- Drives the output wheel of a servo and turns together with a larger wheel that feeds it.
- Datum: the deck. A shim reaches 0.2 above it; a stop face above the gear lies at 8.35.
- Runs on a fixed, hardened 1.5 mm pin, greased, at up to 850 rpm.
- Output wheel: 42 teeth, module 0.4, 20 degrees, profile shift -0.4, from 0.6 to 6.1; centre distance 10.2.
- Feeding wheel: 43 teeth, module 0.3, from 6.4 to 8.2. It must stay concentric and pass 0.66 N m without slipping.
- A fixed wall stands 2.7 from the axis.
- At stall the output wheel takes 350 N at its pitch circle.
- 3,000 a year, one in each servo.

The centre distance sets the teeth: 2 x 10.2 / 0.4 = 51, less 42, leaves 9. A shift of +0.4 thickens their roots and suits the wheel's -0.4. The tip circle is 4.68 mm, 0.36 mm clear of the wall.

With 350 N on a 5.5 mm face the teeth need a hard skin over a tough core, so the pinion is 16MnCr5, hobbed and case hardened. The root circle of 2.92 mm leaves 0.69 mm of rim round the 1.54 mm bore. That bore gives 0.04 mm of play on the pin.

To hold the feeding wheel, the same teeth run on for 1.8 mm, turned down to 3.8 mm. They key into a matching socket, and the full-height teeth below form the shoulder. The wheel grips about 0.2 mm of each flank. Shared over nine teeth, 0.66 N m gives about 114 MPa there.

CAD program (FreeCAD, mm):

```python
"""Third pinion, at its height in the servo: z = 0 is the underside of the case, 18 below the deck."""

from math import acos, cos, degrees, pi, radians, sin, tan

import FreeCAD as App
import Part
from FreeCAD import Vector

DECK_Z = 18
EDGE_BREAK = 0.1
TOWER_Z = 24.2


class Gear:
    """Involute spur teeth; bottom and top are their heights in the servo; topping blunts the tips, in modules; backlash comes off each tooth."""

    def __init__(self, module, teeth, shift, bottom, top, topping=0, backlash=0.01):
        self.module = module
        self.teeth = teeth
        self.shift = shift
        self.bottom = bottom
        self.top = top
        self.topping = topping
        self.backlash = backlash

    @property
    def tip_d(self):
        return self.module * (self.teeth + 2 + 2 * (self.shift - self.topping))

    @property
    def root_d(self):
        return self.module * (self.teeth - 2.5 + 2 * self.shift)

    @property
    def base_d(self):
        return self.module * self.teeth * cos(radians(PRESSURE_ANGLE))


PRESSURE_ANGLE, SHIFT, FIRST_SHIFT, THIRD_SHIFT, TOPPING = 20, 0.4, 0.3, 0.35, 0.05
SHIM_T = 0.2
WHEEL_1 = Gear(0.3, 20, -FIRST_SHIFT, TOWER_Z + SHIM_T, 26, backlash=0.05)
PINION_1 = Gear(0.3, 10, SHIFT, WHEEL_1.top, 27.7, TOPPING)
WHEEL_2 = Gear(0.3, 44, -SHIFT, 26.5, PINION_1.top, backlash=0.02)
PINION_2 = Gear(0.3, 12, THIRD_SHIFT, TOWER_Z + SHIM_T, WHEEL_2.bottom, TOPPING)  # 12 teeth leave a tooth's depth of rim round the pin
WHEEL_3 = Gear(0.3, 43, -THIRD_SHIFT, PINION_2.bottom, 26.2)
PINION_3 = Gear(0.4, 9, SHIFT, DECK_Z + SHIM_T, WHEEL_3.bottom, TOPPING)
STUB_3_D = 3.8
PIN_D = 1.5
PIN_PLAY = 0.04


def polar(radius, angle):
    return Vector(radius * cos(radians(angle)), radius * sin(radians(angle)), 0)


def half_tooth(gear, radius):
    """Half the angle that a tooth takes up at that radius."""
    angle = radians(PRESSURE_ANGLE)
    roll = acos(min(1, gear.base_d / 2 / radius))
    at_pitch = (pi / 2 + 2 * gear.shift * tan(angle) - gear.backlash / gear.module) / gear.teeth
    return degrees(at_pitch + tan(angle) - angle - tan(roll) + roll)


def teeth(gear):
    """The gear's outline, with a tooth on +x."""
    tip, root, pitch = gear.tip_d / 2, gear.root_d / 2, 360 / gear.teeth
    base = max(root, gear.base_d / 2)
    flank = (base, base + 0.4 * (tip - base), tip)

    def on(radius, side, tooth):
        return polar(radius, tooth * pitch + side * half_tooth(gear, radius))

    outline = []
    for k in range(gear.teeth):
        if base > root:
            outline.append(Part.LineSegment(on(root, -1, k), on(base, -1, k)))
        outline.append(Part.Arc(*[on(radius, -1, k) for radius in flank]))
        outline.append(Part.Arc(on(tip, -1, k), on(tip, 0, k), on(tip, 1, k)))
        outline.append(Part.Arc(*[on(radius, 1, k) for radius in reversed(flank)]))
        if base > root:
            outline.append(Part.LineSegment(on(base, 1, k), on(root, 1, k)))
        outline.append(Part.Arc(on(root, 1, k), polar(root, (k + 0.5) * pitch), on(root, -1, k + 1)))
    return Part.Face(Part.Wire([curve.toShape() for curve in outline]))


pinion = PINION_3
wheel = WHEEL_3
stub_d = STUB_3_D

bottom, top = pinion.bottom, wheel.top
part = teeth(pinion).extrude(Vector(0, 0, top - bottom))
part.translate(Vector(0, 0, bottom))

# The teeth are turned down to the stub, with its end chamfered; the section lies on -x, in a gap between teeth
outside = pinion.tip_d / 2 + 1
section = Part.makePolygon([
    Vector(-outside, 0, wheel.bottom),
    Vector(-stub_d / 2, 0, wheel.bottom),
    Vector(-stub_d / 2, 0, top - EDGE_BREAK),
    Vector(-(stub_d / 2 - EDGE_BREAK), 0, top),
    Vector(-outside, 0, top),
    Vector(-outside, 0, wheel.bottom),
])
part = part.cut(Part.Face(section).revolve(Vector(0, 0, 0), Vector(0, 0, 1), 360))
part = part.cut(Part.makeCylinder((PIN_D + PIN_PLAY) / 2, top - bottom, Vector(0, 0, bottom)))

result = part
Part.show(result)
```
